Job: anchor a cable harness inside the hollow shoulder of a robot arm. The harness, 13.5 mm thick, rises through a 17 mm hole on the waist axis. It must be tied 51 mm above the floor, so that the swinging arm beyond doesn't pull on the stretch below.

Origin: waist axis, on the floor. Eight M4 cap screws on a 46 mm circle clamp the floor to the waist drive, and two of them, at (21.2, 8.8) and (21.2, -8.8), may hold your part as well. No other threads are available. These screws carry the joint's torque by friction, so nothing that creeps may go under their heads. The harness leaves toward -x. The next joint's reducer hangs 88 mm above the floor. 1,000 a year.

An angle does this: a foot under the two screws and a tongue beside the harness. I cut it from 1.5 mm steel, bend it once and zinc plate it. Steel keeps the screws' clamping force, where plastic would creep.

The tongue's face stands 7.5 mm from the axis. The harness has a radius of 6.75 mm, so it rises straight from its hole and the tie draws it against the metal. The tongue is on the +x side, which leaves the way toward -x open. It is 8 mm wide and 56 mm high, and the last 2 mm widen to 11 mm, so a tie at 51 mm can't slip off. The tip stays 32 mm below the reducer.

The foot has two round ears with 4.5 mm holes, and the two screws are 2 mm longer to make up for the sheet.

The part in OpenSCAD (millimetres):

```openscad
// J1 harness bracket.

$fn = 96;
eps = 0.01;

CLEAR = 4.5;  // M4

out_pcd = 46;
out_screws = 8;
out_m = 4;

BRIDGE_T = 1.5;
gap = 7.5;  // from the joint's axis to the tongue that the harness is tied to
height = 56;
TONGUE_W = 8;

bend = 2 * BRIDGE_T;  // outer radius
half = TONGUE_W / 2;

function polar(r, degrees) = r * [cos(degrees), sin(degrees)];

bracket_screws = [for (side = [1, -1]) polar(out_pcd / 2, side * 180 / out_screws)];

// The points of one corner, rounded between its neighbours.
function corner(before, p, after, r) =
    let (
        come = atan2(p.y - before.y, p.x - before.x),
        go = atan2(after.y - p.y, after.x - p.x),
        turn = (go - come + 540) % 360 - 180,
        out = -90 * sign(turn),
        centre = p + polar(r / cos(turn / 2), come + turn / 2 - out),
        steps = ceil($fn * abs(turn) / 360)
    )
    r == 0 ? [p] : [for (k = [0 : steps]) centre + polar(r, come + out + turn * k / steps)];

// The outline of a polygon whose corners [x, y, radius] are rounded.
function rounded(c) =
    let (n = len(c), p = [for (v = c) [v[0], v[1]]])
    [for (i = [0 : n - 1]) each corner(p[(i + n - 1) % n], p[i], p[(i + 1) % n], c[i][2])];

// One side's corners, followed by their mirror images in the x axis.
function both_sides(side) =
    concat(side, [for (i = [len(side) - 1 : -1 : 0]) [side[i][0], -side[i][1], side[i][2]]]);

// From the end of the bend to the two ears that lie under the output's screws.
module bracket_foot() {
    x = bracket_screws[0].x;
    y = bracket_screws[0].y;
    r = out_m + 0.8;
    linear_extrude(BRIDGE_T)
        polygon(rounded(both_sides([
            [gap + bend, -half, 0],
            [x - r, -half, 1],
            [x - r, -y - r, r - 1],
            [x + r, -y - r, r]
        ])));
}

// A quarter turn from the foot up to the tongue, reaching eps into both.
module bracket_bend() {
    centre = [gap + bend, bend];
    steps = $fn / 4;
    rotate([90, 0, 0])
        linear_extrude(TONGUE_W, center = true)
            polygon(concat(
                [for (k = [0 : steps]) centre + polar(bend, 180 + 90 * k / steps)],
                [[gap + bend + eps, 0], [gap + bend + eps, BRIDGE_T]],
                [for (k = [0 : steps]) centre + polar(bend - BRIDGE_T, 270 - 90 * k / steps)],
                [[gap + BRIDGE_T, bend + eps], [gap, bend + eps]]
            ));
}

// The tongue, with a head that keeps the tie on; tip lies at a smaller x than root.
module bracket_tongue(root, tip) {
    linear_extrude(BRIDGE_T)
        polygon(rounded(both_sides([
            [root, half, 0],
            [tip + 2, half, 0.6],
            [tip + 2, half + 1.5, 0.6],
            [tip, half + 1.5, 0.8]
        ])));
}

difference() {
    union() {
        bracket_foot();
        bracket_bend();
        translate([gap, 0, 0])
            rotate([0, 90, 0])
                bracket_tongue(-bend, -height);
    }
    for (p = bracket_screws)
        translate([p.x, p.y, -eps])
            cylinder(d = CLEAR, h = BRIDGE_T + 2 * eps);
}
```
